- Level member in a welded table frame. A mobile robot docks against a bar that is screwed to it.
- Fits between two 30 x 30 legs whose inner faces are 589 apart, and is welded to both.
- A 1.5 mm panel lies flat over legs and rail on the outside, so their outer faces must be flush.
- The docking bar's two M5 screws pass the panel at +28 and -132 from the rail's middle (plus is to the left, seen from outside), at mid-height. They are put in from outside only.
- Push: up to 400 N level, after which the table slides.
- The frame's other end needs the same member without the bar.
- Indoors, 200 a year.

The simplest rail is a length of the legs' own tube, 30 x 30 x 2 in S235, sawn square to 589. Its faces come flush with the legs by themselves, and the ends need only a weld all round, ground flush on the outside where the panel lies.

Taken as a beam resting on its ends, with 400 N in the middle, it sees 400 x 0.589 / 4 = 59 N m. With a screw hole in the pushed wall that is about 33 MPa, so the section has plenty in hand.

A 2 mm wall is too thin for a useful M5 thread, and nobody can hold a nut inside. So the outer wall has two 7 mm holes, drilled in a jig, for blind rivet nuts with flush heads, since the panel lies on them.

The far end gets the same piece with its holes left empty. One part then serves both places, and the welder can't mix them up. He can still turn the bar's rail end for end, which puts its holes at -28 and +132, where the screws miss them. So the welding jig needs a pin that enters the hole at +28.

The model, in build123d:

```python
"""Table dock rail, drawn along z from its middle. x points out of the table and y up, so +z is to the left, seen from outside."""

from collections import namedtuple
from build123d import *

PITCH = {2: 0.4, 3: 0.5, 4: 0.7, 5: 0.8, 6: 1, 8: 1.25, 10: 1.5}
RIVET_NUT = {4: (6, 8, 6), 5: (7, 9, 7), 8: (11, 11, 10)}  # hole, length as set, length of thread
TUBE, TUBE_WALL, TUBE_R = 30, 2, 3  # square tube: width, wall, outer corner radius
PANEL_T = 1.5
DECK_Z = 820
DECK_T = 4
FRAME_TOP = DECK_Z - DECK_T
TABLE_Y = 52
TABLE_W = 652
TABLE_LOW = 5
TABLE_FY = (TABLE_W - TUBE) / 2 - PANEL_T
TABLE_ROWS = (TABLE_LOW + 20, 282, 541, FRAME_TOP - TUBE / 2)
DOCK_BOLTS = 160
X = Vector(1, 0, 0)
Z = Vector(0, 0, 1)
SIDES = (-1, 1)
Bore = namedtuple("Bore", "at along d depth kind blind head", defaults=("drill", False, None))


def run_out(d):
    """How far the core hole of a blind thread goes past it."""
    return 2 * PITCH[d]


def drill(bores):
    """Cuts the bores out of the piece that is being built."""
    cutters = []
    for b in bores:
        mouth = Plane(b.at, z_dir=b.along)
        cutters.append(Solid.make_cylinder(b.d / 2, b.depth, mouth))
        if b.kind == "tap" and b.blind:
            cutters.append(Solid.make_cylinder((b.d - PITCH[b.d]) / 2, run_out(b.d), mouth.offset(b.depth)))
        if isinstance(b.head, tuple):
            cutters.append(Solid.make_cylinder(b.head[0] / 2, b.head[1], mouth))
        elif b.head:
            cutters.append(Solid.make_cone(b.head / 2, b.d / 4, b.head / 2 - b.d / 4, mouth))
    if cutters:
        add(cutters, mode=Mode.SUBTRACT)


def in_wall(side, z, d=RIVET_NUT[4][0], half=TUBE / 2):
    """A hole for a rivet nut in one wall of a square tube."""
    return Bore(side * half + Z * z, -side, d, TUBE_WALL)


LONG_L = 2 * TABLE_FY - TUBE
DOCK_SCREWS = [(TABLE_Y + j * DOCK_BOLTS / 2, TABLE_ROWS[1]) for j in SIDES]
DOCK_RAIL_BORES = [in_wall(X, -u, RIVET_NUT[5][0]) for u, _ in DOCK_SCREWS]
start = -LONG_L / 2
end = LONG_L / 2
bores = DOCK_RAIL_BORES
width = TUBE

with BuildPart() as piece:
    with BuildSketch(Plane.XY.offset(start)):
        RectangleRounded(width, TUBE, TUBE_R)
        RectangleRounded(width - 2 * TUBE_WALL, TUBE - 2 * TUBE_WALL, TUBE_R - TUBE_WALL, mode=Mode.SUBTRACT)
    extrude(amount=end - start)
    drill(bores)

result = piece.part
```
